A bench instrument is switched to standby by a key on its front. This is the part that the finger touches, and it has to return by itself.

It comes through an 8.4 mm round hole in a lens with a 2 mm wall. Taking the lens's front face as zero, a circuit board lies 8 mm behind it. On the board, centred on the hole, sits a small switch whose actuator ends 2 mm above the board. The board is 12 mm wide there. Inside the lens there is a free radius of 7 mm round the hole's axis.

The key must not fall out while the board is in place. Wet gloves and cleaning cloths are normal. No separate spring, please. 1,000 a year.

Without a separate spring, the key itself has to flex and come back. That points to silicone, pressed in a mould as one round piece.

The cap is 8 mm across, 0.2 mm clear of the hole all round, and stands 0.5 mm proud so that a finger finds it. Behind the lens's 2 mm wall it widens to 11.2 mm. This shoulder can't pass the 8.4 mm hole, so the key stays in.

From the shoulder a skirt with a 0.6 mm wall runs back to the board, 8 mm behind the front. It is 11.4 mm across at its foot and so stands wholly on the 12 mm board. The board traps the key without glue.

A pip in the middle ends 2.2 mm above the board, 0.2 mm over the switch, so the key doesn't hold the switch down at rest. The web between cap and skirt gives when pressed. How hard it feels is to be tested on first samples.

Liquid from a glove or cloth can run into the 0.2 mm gap, so the shoulder has to stay on the lens and keep it from the board. A skirt of 6 mm, just the room between lens and board, wouldn't press it there, and each push would move it away. The skirt is therefore moulded 6.3 mm long, and lens and board squeeze it by 0.3 mm. With a stiffness of 2 MPa, usual for silicone of about 50 Shore A, its 20 mm² of wall press the shoulder on the lens with 2 x 20 x 0.3 / 6.3 = 1.9 N.

The web is 1 mm wide, 0.3 mm thick and 28 mm long round the cap. To bend it takes about 2 x 28 x 0.3³ / (0.75 x 1³) = 2 N per mm. A push of 0.5 mm, which brings the cap flush with the lens, so pulls on the shoulder with 1 N, and it stays where it is. A web of 0.4 mm would pull with 2.4 N and lift it. A harder silicone raises push and squeeze alike.

Two notches in the skirt's foot let the air out and in again, so that it doesn't hold the cap back. They lie behind the seal, where no wet comes.

The model, in CadQuery:

```python
"""Power button. A silicone key: its skirt stands on the board and its pip just over the switch."""

import cadquery as cq

LENS_WALL = 2
BUTTON_D = 8
INDICATOR_DEPTH = 8
SQUEEZE = 0.3  # the skirt is moulded so much longer than the room between lens and board
WEB_T = 0.3  # the web bends, so that the shoulder stays on the lens
NOTCH_W, NOTCH_H = 1, 0.8  # they let the air out under the skirt's foot


r, board = BUTTON_D / 2, -INDICATOR_DEPTH
foot, web = board - SQUEEZE, -LENS_WALL - WEB_T  # the foot as moulded, and the web's underside
part = (
    cq.Workplane("XZ")
    .polyline([(0, 0.5), (r - 0.5, 0.5), (r, 0), (r, -LENS_WALL), (r + 1.6, -LENS_WALL), (r + 1.7, foot), (r + 1.1, foot), (r + 1, web), (r, web), (r, -3), (1.5, -3), (1.3, board + 2.2), (0, board + 2.2)])
    .close()
    .revolve(360, (0, 0, 0), (0, 1, 0))
    .cut(cq.Workplane("XY", origin=(0, 0, foot)).box(4 * r, NOTCH_W, 2 * NOTCH_H))
)

result = part
```
